A vibrating mesh disc turns water into mist. It needs a holder that keeps the water on one side and still lets it vibrate. Heights in mm from the chassis floor, on the nozzle's axis.

- Mesh disc: 13.8 across, 0.7 thick, driven at 108 kHz. A flat lead 2 wide leaves its edge on the dry side, at 138 degrees from the x axis.
- Below (dry): the floor, with a 7 mm spray hole. Two fixed ribs, 16.9 apart, stand either side. Two chassis walls along the x axis, also 16.9 apart at the floor, hold the ring the other way.
- Above (wet): the tank's rim, a flat ring from 11.2 to 15 across. Two screws draw it down to height 3.2.
- Wick: 10 across, comes down through the rim and must touch the mesh.
- No water may reach the lead or the floor, in any attitude.
- One per robot, 50,000 a year.

The holder has to seal and yet not clamp the mesh hard, so I make it a ring of silicone, pressed in a mould.

It is 16.6 mm across, which drops between the fixed ribs with 0.15 mm each side. The 10 mm bore lets the wick through to the mesh. The mesh sits in a groove at mid-height, held by lips that overlap its edge by 1.9 mm.

Its free height is 4 mm, and the tank's rim presses it to 3.2. The two lips together are 3.3 mm thick and take up that 0.8 mm, about a quarter of their height. This seals rim to lip and lip to mesh in one step.

The lead leaves through a slot 2.4 mm wide and 0.7 mm high, which runs at the groove's height from the mesh's edge, 6.9 mm from the axis, to the outside. The upper lip, on the wet side, stays a whole ring, so the tank's water has no path to the lead. The lower lip stays a whole ring too, 3.3 mm wide, and the same squeeze presses it on mesh and floor. A notch down through it would be easier to lay the lead in, but would leave a 2.4 mm gap, and drops that gather under the mesh could creep along it to the lead and the floor. So the lead is threaded out through the slot first, and then the mesh goes into its groove. The ring is soft enough to strip off the collar that forms its groove, and off the tongue on that collar that forms the slot.

CAD program (build123d, mm):

```python
"""Atomiser seat."""

from build123d import *

DRAFT, RIB_DRAFT = 1, 0.6
MESH_D = 13.8
MESH_T = 0.7
MESH_TAG = (-7.4, 6.6)
MESH_TAG_W = 2
SEAT_D = 16.6
SEAT_H = 4


def polygon(points, r=0):
    face = Face(Wire.make_polygon(points))
    face = face if face.normal_at().Z > 0 else Face(Wire.make_polygon(points[::-1]))
    return face.fillet_2d(r, face.vertices()) if r else face


def strip(a, b, width):
    side = (Vector(b) - Vector(a)).normalized().cross(Vector(0, 0, width / 2))
    return polygon([Vector(a) + side, Vector(b) + side, Vector(b) - side, Vector(a) - side])


def half_section(*points):
    """A profile of (radius, height) to revolve about z."""
    return Face(Wire.make_polygon([(r, 0, z) for r, z in points]))


def listed(shapes):
    return shapes if isinstance(shapes, list) else [shapes]


def drafted(faces, z0, z1, draft=DRAFT):
    """Extrusions that have the sketch's size at z0 and narrow toward z1, upward or downward."""
    way = Vector(0, 0, abs(z1 - z0))
    solids = [Solid.extrude_taper(face, way, draft) if draft else Solid.extrude(face, way) for face in listed(faces)]
    return [Pos(0, 0, z0) * (solid if z1 > z0 else solid.mirror(Plane.XY)) for solid in solids]


def pocket(faces, z0, z1, draft=RIB_DRAFT):
    add(drafted(faces, z0, z1, draft), mode=Mode.SUBTRACT)


low, high, groove = (SEAT_H - MESH_T) / 2, (SEAT_H + MESH_T) / 2, MESH_D / 2
with BuildPart() as seat:  # drawn at its free height
    revolve(half_section((5, 0), (SEAT_D / 2, 0), (SEAT_D / 2, SEAT_H), (5, SEAT_H), (5, high), (groove, high), (groove, low), (5, low)))
    pocket(strip((0, 0), MESH_TAG, MESH_TAG_W + 0.4), low, high, 0)  # the atomiser's lead leaves by a slot at the groove's height; both lips stay whole

result = seat.part
```
